Design the plug at each end of a robot's torch cable. It passes welding current (232 A continuous equivalent), shielding gas at 0.5 bar and the welding wire in its liner.

**Cable:** seven copper ropes of 10 mm² round a 7 mm hose. Gas and liner need a passage of at least 5 mm right through.

**Socket**, measured from its mouth: 15 mm bore down to 12.5 mm, then a cone to a 13 mm bore, from 14.5 to 24 mm. That is the torch's; in the wire feeder's the cone lies 0.5 mm deeper, from 13 to 15 mm. An M6 set screw comes in from the side at 7 mm and must both hold the plug and press it against the wall. Gas may not leak back past the plug.

**Room:** behind the mouth the plug lies in a 21 mm bore.

The cable wears out and is changed on site, so each plug must come free with a hex key. Two per robot, so 3,000 a year plus spares.

Brass conducts well, solders easily and turns fast, which suits 3,000 a year.

The back is a barrel, 19 mm outside and drilled 15 mm for 20 mm, where the ropes are soldered in. Its wall has 107 mm², so 232 A means 2.2 A/mm². Behind the ropes and the cone left by the 15 mm drill, a 7 mm bore, 8.5 mm long, takes the hose, and a 6 mm bore goes on to the tip. The ropes are soldered in round a mandrel, as the heat would melt the plastic hose; the hose is then sealed into its bore, so that no gas leaks back through the ropes.

The contact part is 14.96 mm across, for a 15 mm socket. A flat 1 mm deep gives the set screw a seat, so its burr cannot jam the plug and the pin cannot slip out.

Gas is sealed by a 2 mm O-ring on the thinner nose. In its 9.9 mm groove it is 13.9 mm across, so it passes the 15 mm bore and the screw's hole without touching. The 13 mm bore then squeezes it to 1.55 mm.

The part in OpenSCAD (millimetres):

```openscad
// Power pin. The barrel's open end lies on z = 0 and the tip points up; the socket's mouth is at z = 35.

$fn = 96;

PLAY = 0.04;
GROOVE_W = 2.7;
PIN_D = 15;
PIN_NOSE = 13;
PIN_L = 24;
PIN_FLAT = 1;
PIN_SCREW_Z = 7;
PIN_RING = 9.5;
TORCH_HOSE = 7;

POINT = tan(20) / 2;  // a 140 degree drill point, in diameters

BARREL_D = 19;
BARREL_L = 32;
BORE = 6;
EDGE = 0.1;

SHANK_END = BARREL_L + 15;
GROOVE_Z = SHANK_END + 4;
TIP_Z = GROOVE_Z + 5.5;
LENGTH = TIP_Z + 2;
PIN_BACK = PIN_L - 0.5 - LENGTH;

eps = 0.01;

// The turned outside, with the outer corners chamfered.
module body() {
    barrel = BARREL_D / 2;
    shank = (PIN_D - PLAY) / 2;
    nose = (PIN_NOSE - 0.1) / 2;
    ring = (PIN_RING + 0.4) / 2;

    rotate_extrude()
        polygon([
            [0, 0],
            [barrel - EDGE, 0],
            [barrel, EDGE],
            [barrel, BARREL_L - EDGE],
            [barrel - EDGE, BARREL_L],
            [shank, BARREL_L],
            [shank, SHANK_END - EDGE],
            [shank - EDGE, SHANK_END],
            [nose, SHANK_END],
            [nose, GROOVE_Z - EDGE],
            [nose - EDGE, GROOVE_Z],
            [ring, GROOVE_Z],
            [ring, GROOVE_Z + GROOVE_W],
            [nose - EDGE, GROOVE_Z + GROOVE_W],
            [nose, GROOVE_Z + GROOVE_W + EDGE],
            [nose, TIP_Z],
            [(PIN_NOSE - 2) / 2, LENGTH],
            [0, LENGTH]
        ]);
}

// A drilled hole that goes up from z = 0.
module drilled(d, depth) {
    rotate_extrude()
        polygon([
            [0, -eps],
            [d / 2, -eps],
            [d / 2, depth],
            [0, depth + POINT * d]
        ]);
}

// gas and wire liner pass its bore
module bore() {
    translate([0, 0, -eps])
        cylinder(d = BORE, h = LENGTH + 2 * eps);
    translate([0, 0, LENGTH - EDGE - eps])
        cylinder(r1 = BORE / 2 - eps, r2 = BORE / 2 + EDGE + eps, h = EDGE + 2 * eps);
}

// The flat for the socket's screw.
module screw_flat() {
    width = 20;
    height = 7;
    translate([-PIN_D / 2, -width / 2, PIN_SCREW_Z - PIN_BACK - height / 2])
        cube([PIN_FLAT, width, height]);
}

difference() {
    body();
    bore();
    // for the cable's ropes and its gas hose
    drilled(15, 20);
    drilled(TORCH_HOSE, 30);
    screw_flat();
}
```
